One hand-tightened nut holds the bent copper neck on a robot's MIG torch. 220 A at 60 % duty cross the joint between two brass flanges, so the nut must keep them pressed together, and nobody may touch live metal there.

Take the torch body's front end as datum, forward positive. The body is of phenolic laminate and has an M54 × 1.5 thread from −12 to 0. One flange is sunk flush in it. The neck's flange, 44 across, lies from 0 to 6. Ahead of it runs the neck in a sleeve 22 across. The nut is threaded on from the front, over a bend of 130 mm radius.

Robot motion shakes the joint, so the nut needs a lock that works without tools; a knurled M3 × 8 thumb screw is in stock. The neck gets hot. Annual quantity 1,000.

Heat and voltage together rule out acetal and metal, so the nut is turned from phenolic laminate.

Its thread covers the body's full 12 mm. A floor 6 thick bears on the neck's flange and presses it to the one in the body.

Ahead of the floor a collar, 32 across, reaches 20 from the floor's inner face and covers the start of the neck. Its bore is 24. Over 20 mm of length the bend bows by 20² / (8 × 130) = 0.4 mm, and the bore has 2 mm to spare on the 22 sleeve, so the nut passes the bend.

The grip is 68 across with eighteen flutes 2.5 deep. They stop short of the rear end, where the rim stays whole round the lock screw. That M3 thread, 9 behind the datum, runs through 7 mm of wall, and the thumb screw bears on the body's thread. It touches only laminate, so it stays dead.

CAD program (build123d, mm):

```python
"""Neck nut. z runs forward; the brief's datum, the body's front end, lies at z = 214."""

import math
from collections import namedtuple
from build123d import *

CENTRE = (0, 0)
STOCK = 2  # left on castings for machining
LEAD_IN = 0.5
PITCH = {3: 0.5, 4: 0.7, 5: 0.8, 6: 1, 8: 1.25, 10: 1.5, 12: 1.75}


def sense(side):
    return -1 if side[0] == "-" else 1


def spot(side, at, level):
    """The point at that level along the side's axis; at holds the other two of x, y, z."""
    k = "XYZ".index(side[-1])
    return Vector(*at[:k], level, *at[k:])


def seat(side, at, level, turn=0):
    """The place of a piece whose z looks toward that side."""
    across = (0, 1, 0) if side[-1] == "X" else (1, 0, 0)
    return Plane(spot(side, at, level), across, spot(side, CENTRE, sense(side))).location * Rot(0, 0, turn)


def polar(radius, angle, about=CENTRE):
    return about[0] + radius * math.cos(math.radians(angle)), about[1] + radius * math.sin(math.radians(angle))


def bolt_circle(d, count, about=CENTRE):
    """Holes that straddle the centre lines."""
    return [polar(d / 2, (k + 0.5) * 360 / count, about) for k in range(count)]


def rod(side, at, d, start, end, end_d=None):
    """A cylinder, or a cone that ends at end_d, between two levels."""
    plane = Plane(seat(("+" if end > start else "-") + side[-1], at, start, 7))
    if end_d is None:
        return Solid.make_cylinder(d / 2, abs(end - start), plane)
    return Solid.make_cone(d / 2, end_d / 2, abs(end - start), plane)


def prism(side, outline, start, end, radius=0):
    face = Face(Wire.make_polygon([spot(side, at, start) for at in outline]))
    return Solid.extrude(face.fillet_2d(radius, face.vertices()) if radius else face, spot(side, CENTRE, end - start))


def turned(profile):
    """A round piece from (diameter, z) points."""
    with BuildPart() as piece:
        with BuildSketch(Plane.XZ):
            Polygon(*[(d / 2, z) for d, z in profile], align=None)
        revolve(axis=Axis.Z)
    return piece.part


Flat = namedtuple("Flat", "side outline top floor")  # an open face
Pocket = namedtuple("Pocket", "side outline top floor radius")
Spigot = namedtuple("Spigot", "side at d outer top floor fit", defaults=(False,))
Reamed = namedtuple("Reamed", "side spots d top floor through", defaults=(False,))
Tapped = namedtuple("Tapped", "side spots d top floor through", defaults=(False,))
BackFace = namedtuple("BackFace", "side at d hole level")  # cut from behind, through the hole
Slot = namedtuple("Slot", "side d start end top floor")
ArcSlot = namedtuple("ArcSlot", "side d radius half_angle top floor")  # about the centre


def pilot(cut):
    """The drill that goes before a tap or reamer, and the level that its full diameter reaches."""
    d, past = (cut.d - PITCH[cut.d], 3 * PITCH[cut.d]) if isinstance(cut, Tapped) else (round(cut.d - 0.2, 1), 1)
    return d, cut.floor - sense(cut.side) * past


def slot_outline(cut):
    half = cut.d / 2
    if isinstance(cut, Slot):
        heading = math.degrees(math.atan2(cut.end[1] - cut.start[1], cut.end[0] - cut.start[0]))
        ends, flanks = [(cut.end, heading), (cut.start, heading + 180)], [[], []]
    else:
        ends = [(polar(cut.radius, way * cut.half_angle), way * (cut.half_angle + 90)) for way in (1, -1)]
        flanks = [[(cut.radius - half, 0)], [(cut.radius + half, 0)]]
    first, second = ([polar(half, heading + turn, at) for turn in (-90, 0, 90)] for at, heading in ends)
    strokes = [first, [first[-1], *flanks[0], second[0]], second, [second[-1], *flanks[1], first[0]]]
    return Wire([(Edge.make_line if len(stroke) == 2 else Edge.make_three_point_arc)(*(spot(cut.side, at, cut.floor) for at in stroke)) for stroke in strokes])


def removed(cut):
    """The solids that a feature takes away."""
    side, s = cut.side, sense(cut.side)
    if isinstance(cut, (Flat, Pocket)):
        return [prism(side, cut.outline, cut.floor, cut.top + s, getattr(cut, "radius", 0))]
    if isinstance(cut, BackFace):
        return [rod(side, cut.at, cut.d, cut.level, cut.level - 2 * s * STOCK)]
    if isinstance(cut, (Slot, ArcSlot)):
        return [Solid.extrude(Face(slot_outline(cut)), spot(side, CENTRE, cut.top + s - cut.floor))]
    if isinstance(cut, Spigot):
        edge = cut.top - s * LEAD_IN
        kept = rod(side, cut.at, cut.d, cut.floor, edge if cut.fit else cut.top + s)
        if cut.fit:
            kept += rod(side, cut.at, cut.d, edge, edge + 2 * s, cut.d - 4)
        return [rod(side, cut.at, cut.outer, cut.floor, cut.top + s) - kept]
    depth = abs(cut.top - cut.floor)
    mouth = [(cut.d + 2 * LEAD_IN + 0.6, 0.3), (cut.d, -LEAD_IN)] if isinstance(cut, Reamed) or getattr(cut, "fit", False) else [(cut.d, 0.3)]
    bottom = [(0, -depth)]
    if not getattr(cut, "through", True):
        d, level = pilot(cut)
        deep = abs(cut.top - level)
        bottom = [(d, -depth), (d, -deep), (0, -deep - d / 2 * math.tan(math.radians(20)))]
    tool = turned([(0, 0.3), *mouth, (cut.d, -depth), *bottom])
    return [seat(side, at, cut.top, 11) * tool for at in cut.spots]


def machine(cuts):
    """Cuts the features into the piece that is being built."""
    for cut in cuts:
        add(removed(cut), mode=Mode.SUBTRACT, clean=False)


def round_piece(profile):
    outside, inside = profile
    return turned(outside + (inside[::-1] or [(0, outside[-1][1]), (0, outside[0][1])]))


TORCH_THREAD = 54
JACKET_D = 22
BODY_FRONT = 214
COLLAR_WIDTH = 6
NUT_PROFILE = (
    [(66, 200), (68, 201), (68, 224), (64, 226), (32, 226), (32, 238), (29, 240)],
    [(TORCH_THREAD, 200), (TORCH_THREAD, 216), (55, 216), (55, BODY_FRONT + COLLAR_WIDTH), (JACKET_D + 2, BODY_FRONT + COLLAR_WIDTH), (JACKET_D + 2, 240)],
)
Flutes = namedtuple("Flutes", "count d width start end")  # grip flutes, open at start
NUT_FLUTES = Flutes(18, 69, 6, 226, 209)
NUT_CUTS = [Tapped("+X", [(0, 205)], 3, 34, 26, True)]


def flutes(grip):
    return [rod("Z", at, grip.width, grip.start, grip.end) for at in bolt_circle(grip.d, grip.count)]


with BuildPart() as nut:
    add(round_piece(NUT_PROFILE))
    add(flutes(NUT_FLUTES), mode=Mode.SUBTRACT)
    machine(NUT_CUTS)

result = nut.part
```
